- Upper bearing of a servo's output shaft, close under the steering arm.
- Shaft: glass-filled plastic, 4.93 mm, at about 70 rpm in short swings. Side load up to 75 N when the steering jams.
- Housing: a plastic cover with a seat 7.92 mm across and 2.4 mm deep, entered from inside and ending at a shoulder.
- A shoulder on the shaft, 3.3 mm in radius, rubs lightly on the inner face.
- It can't be greased again in service; dust, up to 50 °C.
- 100,000 a year.

Lubrication for life points to a porous bush filled with oil. Bronze powder is pressed, sintered, sized and oiled, which gives the finished ring without cutting.

The outside is 8.0 mm, so it presses into the plastic seat with 0.08 mm of tightness. The length of 2.4 mm fills the seat. The 5.0 mm bore is 0.07 mm wider than the shaft. Part of that goes when the bush is pressed in and the plastic warms, so the fit must be proved on first samples.

Chamfers of 0.2 mm at both ends leave 2.0 mm of straight bore: 75 / (5 × 2.0) = 7.5 MPa, at under 0.02 m/s. Each chamfer ends in a flat land of 0.15 mm, because a punch with a feather edge would chip. Both ends are alike, so the bush can't go in the wrong way round.

CAD program (build123d, mm):

```python
"""Output bush. Oil-filled; pressed into the cover up to its shoulder."""

from build123d import *

BUSH_D = 8.0
BUSH_BORE = 5.0
BUSH_L = 2.4
BUSH_BEVEL = 0.2

with BuildPart() as bush:
    with BuildSketch(Plane.XZ):
        inner, outer, land, bevel = BUSH_BORE / 2, BUSH_D / 2, 0.15, BUSH_BEVEL  # each chamfer ends in a land, which spares the punch
        end = [(inner, bevel), (inner + land, bevel), (inner + land + bevel, 0), (outer - land - bevel, 0), (outer - land, bevel), (outer, bevel)]
        Polygon(*end, *[(r, BUSH_L - z) for r, z in reversed(end)], align=None)
    revolve(axis=Axis.Z)

result = bush.part
```
